Design the right-hand propeller for a ducted underwater thruster. It must push equally well both ways: 15 N at 2,400 rpm, with 0.16 N m on the shaft and short peaks of double that.

Datum is the end face of the rotor's hub, 20 mm across, with two M3 threads 6.5 mm either side of the axis for M3 x 8 screws. Behind it the rotor's bell, 31 mm in diameter, reaches from 5 to 26 mm back. A fixed ring, 35 mm outside, ends 23 mm back; your hub should continue its line over the bell without touching it. The duct's bore is 77 mm round the blades, and its struts stand 32 mm back.

The motor is flooded. Rinsing water leaves the bell through six small holes in its end, 11.4 mm from the axis, and has to get out past you. Sand, weed and salt water. 8,000 a year.

Thrust sets the pitch. The annulus between hub and duct is 0.0037 m², so 15 N needs a flow of (15 / (1000 x 0.0037))^0.5 = 2.0 m/s. A 62 mm pitch at 40 turns a second offers 2.5 m/s, which leaves a fifth for slip.

The three blades have a symmetrical lens section, so they work alike in both directions. They thin from 2.7 mm at the hub to 1.3 mm at the tip, which clears the duct by about 1 mm. Seen along the axis they don't overlap, so a plain two-part mould releases them. PA6-GF30 suits the thin blades and salt water.

The hub is a hollow sleeve, 35 mm across with walls of 1.3 to 1.6 mm, over the bell. It starts 0.5 mm from the fixed ring. The screw heads sit in open wells on a 2 mm floor, which leaves 6 mm of thread in the rotor. A slot joins the hollow to both wells, and the rinsing water leaves that way.

The part in build123d (millimetres):

```python
"""Propeller right. The datum, the end face of the rotor's hub, lies at z = 54; z points from there to the propeller's nose, so "back" is toward -z."""

from functools import cache
from math import atan, cos, pi, radians, sin, tan
from build123d import *

DRAFT, SHUT_DRAFT = 1, 4  # the larger draft is for faces whose steel runs on to shut on the other half of the mould
CLEAR = {2.2: 2.5, 2.5: 2.9, 2.9: 3.2, 3: 3.4, 4: 4.5}  # clearance holes by screw size
POD_R = 17.5
POD_WALL = 2
WELL_D = 6.2
WELL_WALL = 1.4
POST_Z = 45
WASHER_T = 0.5
YOKE_D = 31
CAP_Z = (POST_Z + WASHER_T, 49, 54)
PROP_SCREW_R = 6.5
HUB_Z, CONE_Z, PROP_TIP, PROP_FLOOR = 31.5, 49, 69, 2
HUB_VENT = (8, 2.4, 8)  # length, width, height of a slot that joins the hub's hollow to the open screw wells
BLADES, BLADE_Z, BLADE_PITCH, BLADE_LAND = 3, 41, 62, 0.7
BLADE = ((12, 20, 3), (20, 26, 2.6), (27, 34, 2.3), (32, 36, 2.1), (35.3, 24, 1.8), (37.1, 9, 1.3))  # radius, chord, thickness
SLOPE = tan(radians(DRAFT))


def turned(profile):
    """A solid of revolution about z. A point (r, z, radius) is reached by an arc; a positive radius turns left."""
    with BuildPart() as part:
        with BuildSketch(Plane.XZ):
            with BuildLine():
                for a, b in zip(profile, [*profile[1:], profile[0]]):
                    if len(b) > 2:
                        RadiusArc(a[:2], b[:2], -b[2])
                    else:
                        Line(a[:2], b)
            make_face()
        revolve(axis=Axis.Z)
    return part.part


def peg(start, way, d, length, draft=0):
    """A round peg of diameter d at its start; a positive draft widens it."""
    plane = Plane(origin=start, z_dir=way)
    return Solid.make_cone(d / 2, d / 2 + length * tan(radians(draft)), length, plane) if draft else Solid.make_cylinder(d / 2, length, plane)


def bullet(r, base, shoulder, tip):
    """The outline of a pod or hub: a slim cone from base to shoulder, then an ogive with a small flat for the sprue."""
    way = 1 if tip > base else -1
    return [(0, base), (r, base), (r - abs(shoulder - base) * SLOPE, shoulder), (3, tip - way, way * 1.5 * abs(tip - shoulder)), (1.2, tip, way * 5), (0, tip)]


def blade_plane(r):
    """The plane of the blade's section at radius r; its x is the chord."""
    angle = atan(BLADE_PITCH / (2 * pi * r))
    return Plane(origin=(r, 0, BLADE_Z), x_dir=(0, cos(angle), sin(angle)), z_dir=(1, 0, 0))


def propeller_wells():
    return [peg((s * PROP_SCREW_R, 0, CAP_Z[2] + PROP_FLOOR), (0, 0, 1), WELL_D, 15, DRAFT) for s in (1, -1)]


def hub_vent():
    with BuildPart() as part:
        with BuildSketch(Plane.XY.offset(CAP_Z[2])):
            Rectangle(*HUB_VENT[:2])
        extrude(amount=HUB_VENT[2], taper=SHUT_DRAFT)
    return part.part


@cache
def make_propeller_right():
    with BuildPart() as blade:
        for r, chord, thickness in BLADE:
            with BuildSketch(blade_plane(r)):
                with BuildLine():
                    for s in (1, -1):
                        edge = Vector(s * chord / 2, s * BLADE_LAND / 2)
                        Line((edge.X, -edge.Y), edge)
                        Bezier(edge, (0, s * (thickness - BLADE_LAND / 2)), (-edge.X, edge.Y))
                make_face()
        loft()
    screws = [Vector(s * PROP_SCREW_R, 0, CAP_Z[2]) for s in (1, -1)]
    with BuildPart() as part:
        add(turned([(0, HUB_Z), (POD_R - (BLADE_Z - HUB_Z) * SLOPE, HUB_Z), *bullet(POD_R, BLADE_Z, CONE_Z, PROP_TIP)[1:]]))
        with PolarLocations(0, BLADES, 60):
            add(blade.part)
        with BuildPart(mode=Mode.SUBTRACT):
            add(turned(bullet(YOKE_D / 2 + 0.55, HUB_Z - 1, CONE_Z + 0.2, PROP_TIP - POD_WALL - 0.3)))
            add([peg(s, (0, 0, 1), WELL_D + 2 * WELL_WALL, 15, DRAFT) for s in screws], mode=Mode.SUBTRACT)
        add([*propeller_wells(), hub_vent()], mode=Mode.SUBTRACT)
        add([peg(s, (0, 0, 1), CLEAR[3], 3) for s in screws], mode=Mode.SUBTRACT)
    return part.part


result = make_propeller_right()
```
